A pool cleaner sucks dirt through two openings in its floor, and each needs a passage that lets 10 m³/h in and no sand back out; that makes 40,000 passages a year, all in chlorinated water. Measured from the slot's centre and the pool floor, the body's slot is 28 × 123 mm with 4.5 mm corners, in a plate from z 10 to 12.5, and two bosses with pilots for 3.5 mm tapping screws end at z 26, y ±67. On top goes a flap of 2 mm silicone sheet, 60 Shore A, with five 3.6 mm holes at x 18.5, 22 mm apart; it bends upward about x 15 under some 0.5 kPa of suction, must close by itself, and has free room up to the filter at z 70.

I make it a short chimney, injection moulded in ABS. A spigot of 27.4 × 122.4 mm locates it in the slot with 0.3 mm of play a side. The wider foot above seats on the plate all round, so sand can't run out beside it. The passage is 24.6 × 119.6 mm at its narrowest, which gives 2.78 l/s / 29.4 cm² = 0.95 m/s.

The flap's seat rises 0.5 mm from the bending line to the free edge. The sheet is therefore slightly bent when closed and presses itself shut.

Five pegs with wings 6.4 mm wide button through the 3.6 mm holes, so the flap needs no screws. The wings sit 0.25 mm lower than the sheet is thick and hold it tight. Windows beside each peg let the mould reach the undersides of the wings without slides. Two ears with sunk screw seats stand on the bosses.

The part in CadQuery (millimetres):

```python
"""Inlet. A chimney over a slot in the belly: a spigot locates it, and its foot seats on the tray's floor all round, so that no sand runs out beside it.
The flap is buttoned on five winged pegs, and its seat rises toward the free edge, which bends the flap shut."""

from math import radians, tan
import cadquery as cq

WALL, DRAFT = 2.5, 0.7
CLEAR = 3.9
SIDES = (1, -1)
BELLY_Z = 10
INLET_WIDE = 25
INLET_LONG = 120
INLET_Z = 35
INLET_EAR, SEAT_Z, SEAT_RISE = 67, 26, 0.5
INLET_SPIGOT = (INLET_WIDE + 2.4, INLET_LONG + 2.4)
SPIGOT_R = 4.2
FLAP_ROOT = 15
FLAP_TAIL = (23.5, 100)
FLAP_PEGS = [(18.5, 22 * k) for k in range(-2, 3)]
FLAP = 2


def post(at, d, z0, z1, draft=DRAFT):
    """A boss or core pin along Z: d across at z1, wider by its draft at z0."""
    length = abs(z1 - z0)
    base, up = cq.Vector(at[0], at[1], z0), cq.Vector(0, 0, 1 if z1 > z0 else -1)
    if draft:
        return cq.Solid.makeCone(d / 2 + length * tan(radians(draft)), d / 2, length, base, up)
    return cq.Solid.makeCylinder(d / 2, length, base, up)


def block(at, size, z0, z1, corner=0.0, draft=DRAFT):
    """A drafted block along Z: size at z1, wider at z0."""
    grow = abs(z1 - z0) * tan(radians(draft))
    sections = []
    for z, g in ((z0, grow), (z1, 0)):
        section = cq.Sketch().rect(size[0] + 2 * g, size[1] + 2 * g)
        if corner:
            section = section.vertices().fillet(corner + g).reset()
        sections.append(section.moved(cq.Location(cq.Vector(at[0], at[1], z))))
    return cq.Workplane("XY").placeSketch(*sections).loft(ruled=True)


def across(profile, half):
    """A side profile of (x, z) corners, drawn out to both sides."""
    return cq.Workplane("XZ").polyline(profile).close().extrude(half, both=True)


def lengthwise(profile, half):
    """An end profile of (y, z) corners, drawn out toward both ends."""
    return cq.Workplane("YZ").polyline(profile).close().extrude(half, both=True)


def plate(x, size, corner):
    """A rounded plate under the flap, as high as the seat's free edge."""
    return (
        cq.Workplane("XY", origin=(x, 0, INLET_Z - WALL))
        .rect(*size)
        .extrude(WALL + SEAT_RISE)
        .edges("|Z")
        .fillet(corner)
    )


PEG_WING_Z = INLET_Z + FLAP - 0.25


def peg_windows():
    """The mould reaches through them to form the wings of the pegs."""
    return [block((x, y + s * 2.3), (3.4, 2.6), INLET_Z - WALL - 1, PEG_WING_Z, draft=1) for x, y in FLAP_PEGS for s in SIDES]


edge, wing, neck = INLET_WIDE / 2 + 3, PEG_WING_Z, 1

inlet = (
    block((0, 0), (INLET_WIDE + 2 * WALL, INLET_LONG + 2 * WALL), INLET_Z - WALL, BELLY_Z + WALL, 5.5, 0.5)
    .union(block((0, 0), INLET_SPIGOT, BELLY_Z + WALL, BELLY_Z, SPIGOT_R))
    .union(plate(0, (2 * edge, INLET_LONG + 6), 5).union(plate(FLAP_TAIL[0] / 2, FLAP_TAIL, 3)))
)
for s in SIDES:
    inlet = inlet.union(post((0, s * INLET_EAR), 12, INLET_Z + SEAT_RISE, SEAT_Z))
inlet = inlet.cut(across([(-edge, INLET_Z + SEAT_RISE), (FLAP_ROOT, INLET_Z), (40, INLET_Z), (40, INLET_Z + 5), (-edge, INLET_Z + 5)], 90))
for s in SIDES:
    inlet = inlet.cut(post((0, s * INLET_EAR), 7.4, INLET_Z + 1, SEAT_Z + WALL))
    inlet = inlet.cut(post((0, s * INLET_EAR), CLEAR, SEAT_Z - 1, INLET_Z, 0))
inlet = inlet.cut(block((0, 0), (INLET_WIDE - 0.4, INLET_LONG - 0.4), BELLY_Z - 1, INLET_Z + 1, 2.8, 0.5))

half = [(neck, INLET_Z), (neck, wing), (3.2, wing), (3.15, wing + 0.8), (neck, wing + 2.2)]
peg = lengthwise([*half, *[(-y, z) for y, z in half[::-1]]], 2).intersect(block((0, 0), (2.8, 9), INLET_Z, wing + 2.2, draft=1))
for x, y in FLAP_PEGS:
    inlet = inlet.union(peg.translate((x, y, 0)))
for window in peg_windows():
    inlet = inlet.cut(window)

result = inlet
```
